A floor squeegee sucks water up between two curved ribs through a port in the middle. The space under its beam is tall, so the air is slow out at the tips. This part makes the channel lower, one piece on each side of the port. Positions are from the port's axis.

- Port tube: 38 mm outside diameter, reaching down between the ribs.
- Rear rib's inner face: 19.6 mm behind the axis at the centre line, radius 565 mm, running straight to a point 130 mm ahead and 387 mm out.
- Front rib's inner face: 19.7 mm ahead at the centre line, radius 645 mm, running straight to 141 mm ahead and 379 mm out.
- Beam's flat underside: 58 mm above the floor. The 5 mm ribs end at 28 mm, and this part may not hang below them. The blades, on the ribs' outer faces, go on to the floor.
- Air: 30 L/s, half from each side; at least 8 m/s beside the port.
- Nuts stand 2 mm proud of the ribs' inner faces.
- Two M8 knob studs come through the beam, 17.5 mm ahead and 150 mm out to each side, and stand 2 mm below its underside.
- Soaked nightly. 600 a year.

Beside the port the channel is 39 mm wide between the ribs and 49 mm between the blades below them. That is 2,540 mm², in which 15 L/s moves at only 5.9 m/s. A filler 25 mm thick takes 35 × 25 mm of it, and the air reaches 0.015/0.00167 = 9.0 m/s. It also stays 5 mm above the ribs' lower edges.

The filler carries no load, so it is foam: light, easily glued to the beam, and soft enough to give way round a nut. It must be closed-cell, such as EVA, as open cells would fill with dirty water every night. It is cut from flat sheet by laser, since the outline is all curves.

That outline follows both ribs with a 2 mm gap, which just takes the nuts, and narrows with them toward the tip. It begins 19 mm from the centre line, where the port tube ends, so the port stays open.

Both faces are flat and alike, so one shape, turned over, serves left and right.

Without a hole, the knob's stud would run 2 mm into the glued face and push the foam off the beam. A 12 mm hole, 17.5 mm ahead of the port's axis and 150 mm out, leaves 2 mm free all round the stud and at least 8 mm of foam beside it. It goes right through, as a pocket in one face would need a left and a right piece.

The part in OpenSCAD (millimetres):

```openscad
// Channel filler, the left one. X points forward and y left; the port's axis stands at x = -279.5, y = 0, and z = 0 is the middle of the thickness.

$fn = 96;

RIB_T = 5;
FILLER_T = 25;
REAR_RIB = [[-153, 390], [-455, 0, 570], [-153, -390]];  // the blade faces of the two ribs
FRONT_RIB = [[-134, -376], [-375, 0, 640], [-134, 376]];
HOSE_D = 38;
KNOB = [-262, 150];  // where the knob's stud comes through the beam
STUD_HOLE = 12;      // and the hole that clears it
ARC_STEPS = 180;     // segments in each rib's bend

function xy(p) = [p[0], p[1]];
function unit(v) = v / norm(v);
function left(v) = [-v[1], v[0]];

// The path that runs alongside, to the left: start, corner with its radius, end.
function beside(points, by) =
    let (
        p = xy(points[1]),
        a = unit(p - points[0]),
        b = unit(points[2] - p),
        q = p + left(a + b) * by / (1 + a * b)
    )
    [
        points[0] + left(a) * by,
        [q[0], q[1], points[1][2] - sign(cross(a, b)) * by],
        points[2] + left(b) * by
    ];

// Lines through the three points, rounded at the middle one.
function path(points) =
    let (
        p = xy(points[1]),
        r = points[1][2],
        a = unit(points[0] - p),
        b = unit(points[2] - p),
        half = acos(a * b) / 2,
        inward = unit(a + b),
        centre = p + inward * r / sin(half),
        middle = atan2(-inward[1], -inward[0]),
        swing = sign(cross(a, b)) * (90 - half)
    )
    concat(
        [points[0]],
        [for (i = [0:ARC_STEPS])
            let (angle = middle + swing * (1 - 2 * i / ARC_STEPS))
            centre + r * [cos(angle), sin(angle)]],
        [points[2]]
    );

module filler() {
    linear_extrude(FILLER_T, center = true)
        difference() {
            intersection() {
                polygon(concat(
                    path(beside(REAR_RIB, RIB_T + 2)),
                    path(beside(FRONT_RIB, RIB_T + 2))
                ));
                translate([-400, HOSE_D / 2])
                    square([400, 400 - HOSE_D / 2]);
            }
            translate(KNOB)
                circle(d = STUD_HOLE);
        }
}

filler();
```
